When a spraying drone is folded for the road, each front arm, about 9 kg, swings back until its motor mount lies beside a fixed round tube of 60 mm diameter. A rest on that tube must stop the mount at 39.2 mm from the tube's axis, level with it, and take 90 N there; on the left of the drone the mount comes to one side of the tube, on the right to the other. It must also give a hold below the tube for a loose strap up to 50 mm wide, pulled hand-tight to about 50 N. It lives outdoors in pesticide mist, and 40,000 are needed a year.

One shape should serve both sides of the drone, so the rest is symmetrical: a band round the tube with a rib that reaches 39.2 mm to the left and to the right. The rib is 4 mm thick and 24 mm long. Its ends are rounded, and 90 N loads its section with about 1 MPa.

The strap's hook hangs below: a ribbed web, and an 80 mm finger along the tube, 75 mm under its axis. The finger is 14 mm wide and 6.2 mm thick. A strap laid round it pulls with both its runs, so 50 N in the strap puts up to 100 N on the finger. Halfway along, that bends it with about 45 MPa. A finger 4.4 mm thick would bear about 89 MPa. This is too much for hours on the road, since damp PA6-GF30 breaks at about 110 MPa and creeps well below that. The same pull bends the web, and presses the free edge of the web's rib. If that rib stood 6 mm out from the web, its edge would bear about 59 MPa. So it stands 9 mm out, which keeps its edge below 40 MPa and still leaves room for a 50 mm strap. That suits a hand-tight strap but not a ratchet.

I mould it in PA6-GF30. Band, rib and finger all run along the tube and taper one way, so the piece forms in one half of the mould without slides. The bore is 0.1 mm wider than the tube at its tight end and, through its taper, 0.6 mm at the other. Adhesive fills this gap, which saves drilling the tube.

The part in FreeCAD (millimetres):

```python
"""Arm rest. Band on the fixed tube, with a rib that the folded front arm's mount lies against; the hook below takes the transport strap.
z runs along the tube's axis from the end where the hook's web stands, and y is up."""

import math
import FreeCAD as App
import Part
from FreeCAD import Vector

Z = Vector(0, 0, 1)
CORE_DRAFT = 0.6


def tan(degrees):
    return math.tan(math.radians(degrees))


STUB_D = 60
GLUE_GAP = 0.1
ARM_REST_REACH = 39.2


def rect(length, width, r, at, z):
    """The wire of a rectangle centred on a point, at height z; r is the corners' radius."""
    x, y = length / 2 - r, width / 2 - r
    centres = [Vector(at[0] + sx * x, at[1] + sy * y, z)
               for sx, sy in ((1, 1), (-1, 1), (-1, -1), (1, -1))]
    if not r:
        return Part.makePolygon(centres + centres[:1])
    edges = []
    for i, centre in enumerate(centres):
        following = centres[(i + 1) % 4]
        side = (Vector(0, r, 0), Vector(-r, 0, 0), Vector(0, -r, 0), Vector(r, 0, 0))[i]
        edges.append(Part.makeCircle(r, centre, Z, 90 * i, 90 * (i + 1)))
        edges.append(Part.makeLine(centre + side, following + side))
    return Part.Wire(edges)


def pad(length, width, r, at, z0, z1, slope):
    """A rectangle at z0, extruded to z1; it narrows on the way by the draft angle."""
    inset = (z1 - z0) * tan(slope)
    bottom = rect(length, width, r, at, z0)
    top = rect(length - 2 * inset, width - 2 * inset, r - inset if r else 0, at, z1)
    return Part.makeLoft([bottom, top], True, True)


def rod(d, z0, z1, slope=0):
    """A round rod; with a slope it narrows from z0 to z1."""
    return Part.makeCone(d / 2, d / 2 - (z1 - z0) * tan(slope), z1 - z0, Vector(0, 0, z0))


r = STUB_D / 2
part = rod(STUB_D + 8, 0, 24, 1)
for shape in (
    pad(2 * ARM_REST_REACH, 4, 1.5, (0, 0), 0, 24, 1),
    pad(14, 46, 2, (0, -r - 24), 0, 4, 1),
    pad(3, 44, 0, (0, -r - 23), 3, 13, 1),
    pad(14, 6.2, 2, (0, -r - 45), 0, 80, CORE_DRAFT),
):
    part = part.fuse(shape).removeSplitter()
part = part.cut(rod(STUB_D + GLUE_GAP, 0, 25, slope=-CORE_DRAFT))

result = part.removeSplitter()
Part.show(result)
```
